Needed, 300 a year: the bar that carries two spray guns on a painting robot.

Positions run along the bar from the middle of its post.
- Post: 24 mm wide, cross bore 10.05 mm, with an M6 set screw from straight below at 0.
- Guns: 38 mm wide, 0.48 kg each, bore 10.05 mm, centred at −92 and +96 mm. They spray forward and 28° downward. Each is held by an M6 set screw square to its spray line, from above.
- Someone may lean on a gun with 100 N.
- The guns come off for cleaning in solvent and must go back to the same angle and slide off freely, even after the screws have marked the bar.

The guns' bores fix the diameter at 10 mm, so what remains is length, steel and the screws' seats. I saw drawn 304 bar to 240 mm, which leaves 7 mm beyond each gun. It stands the solvent without a coating that would jam in the bores.

A hand on the far gun bends the bar at the post's side: 100 × (96 − 12) = 8,400 N mm over 98 mm³ is 86 MPa, well within 304. The gun then sinks about 0.2 mm.

Three flats are milled, each 1 mm deep and 12 mm long. The one at the post faces down; the two at the guns are turned 28° forward from the top. A screw on its flat sets the angle again each time, and any burr that it raises stays below the round surface, so the guns still slide off.

The guns have only 0.05 mm of play on the bar, so a burr from the saw or the mill would stop them, and it could cut the hand that takes them off. Both ends therefore have a 0.5 mm chamfer, and the flats' edges are deburred before the bar is fitted.

The model, in OpenSCAD:

```openscad
// Gun rod.

$fn = 96;

ROD_D = 10;
ROD_X = [-118, 122];
GUN_X = [-92, 96];
GUN_TILT = 28;
ROD_FLAT = 1;
ROD_FLAT_W = 12;  // the flats' edges are deburred after milling
EDGE = 0.5;  // chamfer on the sawn ends

// A round bar along x, from a to b, with chamfered ends.
module bar(d, a, b, edge) {
    rotate([0, 90, 0])
        rotate_extrude()
            polygon([
                [0, a],
                [d / 2 - edge, a],
                [d / 2, a + edge],
                [d / 2, b - edge],
                [d / 2 - edge, b],
                [0, b]
            ]);
}

// The cutter for a flat at x, turned about the rod's axis.
module flat(x, turn) {
    rotate([turn, 0, 0])
        translate([x - ROD_FLAT_W / 2, -ROD_D / 2, ROD_D / 2 - ROD_FLAT])
            cube([ROD_FLAT_W, ROD_D, ROD_D]);
}

difference() {
    bar(ROD_D, ROD_X[0], ROD_X[1], EDGE);
    flat(0, 180);
    for (x = GUN_X)
        flat(x, -GUN_TILT);
}
```
